- Joins a drone's thermal camera to the motor that tilts it. Datum: where the tilt axis (x) crosses the roll axis (y, forward and back).
- Motor face: at x = −15, facing +x. Four M3 threads on a 19 mm circle, 6 mm deep. Leads leave its hollow shaft through a plastic bush, 8 mm outside.
- Camera: 42 mm cube-like body, 120 g, centred at x = 16, so its near side is at x = −5. Two M3 threads in its underside, 21 mm below the axis, at x = 4 and 28.
- The leads need room to turn between motor and camera.
- Tilt: 110° in all. This part must stay within 33 mm of the tilt axis.
- A landing loads the camera with about 10 N.
- It must not flutter, or the picture blurs.
- 60 a year.

The motor face is upright and the camera's screws are underneath, so the part is an L with one bend: a cheek on the motor and a floor under the camera. It is laser-cut from 3 mm 5052-H32, which takes the 3.5 mm inside radius without cracking.

Stiffness rather than strength sets the thickness. The landing load bends the L by 10 N x 28 mm at the cheek, which over a 28 x 3 mm section is only 7 MPa, and still under 10 across the holes.

The cheek fills x = −15 to −12 and leaves 7 mm to the camera for screw heads and turning leads. Its top is rounded to 14 mm about the tilt axis. An 8.1 mm hole takes the bush, with four 3.4 mm holes round it. The floor ends 5 mm past the outer camera screw, with 6 mm corners. Its farthest edge passes 28 mm from the tilt axis, inside the 33 mm allowed.

The model, in CadQuery:

```python
"""Camera cradle. The cheek sits on the pitch motor; the camera stands on the floor."""

import cadquery as cq

M3_CLEAR = 3.4
WINDOW_R = 6
DRIVE_PCD = 19
CAMERA_W = 42
CAMERA_SCREWS = 24
CAMERA_X, CAMERA_GAP = 16, 7  # off the roll axis, to balance the pitch motor; room for the leads beside it
BRACKET_W, BRACKET_T, BRACKET_R = 28, 3, 3.5
LEAD_HOLE = 8.1
CRADLE_SIDE, CRADLE_END = CAMERA_X - CAMERA_W / 2 - CAMERA_GAP, CAMERA_X + CAMERA_SCREWS / 2 + 5  # the cheek's inner face, the floor's end

CAMERA_POINTS = [(-CAMERA_SCREWS / 2, 0), (CAMERA_SCREWS / 2, 0)]


def bent_strip(side, top, floor, end):
    """An L-shaped strip, its inner faces at side and floor, bent round BRACKET_R."""
    return (
        cq.Workplane("XZ")
        .polyline([
            (side, top),
            (side - BRACKET_T, top),
            (side - BRACKET_T, floor - BRACKET_T),
            (end, floor - BRACKET_T),
            (end, floor),
            (side, floor),
        ])
        .close()
        .extrude(BRACKET_W / 2, both=True)
        .edges(cq.selectors.NearestToPointSelector((side - BRACKET_T, 0, floor - BRACKET_T)))
        .fillet(BRACKET_R + BRACKET_T)
        .edges(cq.selectors.NearestToPointSelector((side, 0, floor)))
        .fillet(BRACKET_R)
    )


def drive_holes(plane):
    """For a gimbal motor's screws, and for the leads in its shaft."""
    return (
        cq.Workplane(plane)
        .circle(LEAD_HOLE / 2)
        .polarArray(DRIVE_PCD / 2, 45, 360, 4)
        .circle(M3_CLEAR / 2)
        .extrude(-BRACKET_T)
    )


def drive_corners(plane):
    """What comes off a bracket's upper end to round it about the motor."""
    disc = cq.Workplane(plane).circle(BRACKET_W / 2).extrude(-BRACKET_T)
    return (
        cq.Workplane(plane)
        .center(0, BRACKET_W / 2)
        .rect(BRACKET_W + 2, BRACKET_W)
        .extrude(-BRACKET_T)
        .cut(disc)
    )


floor = -CAMERA_W / 2
cheek = cq.Plane.named("YZ", origin=(CRADLE_SIDE, 0, 0))

result = (
    bent_strip(CRADLE_SIDE, BRACKET_W / 2 + 1, floor, CRADLE_END)
    .cut(drive_corners(cheek))
    .cut(drive_holes(cheek))
    .edges("|Z and >X")
    .fillet(WINDOW_R)
    .copyWorkplane(cq.Workplane("XY", origin=(CAMERA_X, 0, floor)))
    .pushPoints(CAMERA_POINTS)
    .hole(M3_CLEAR, BRACKET_T)
)
```
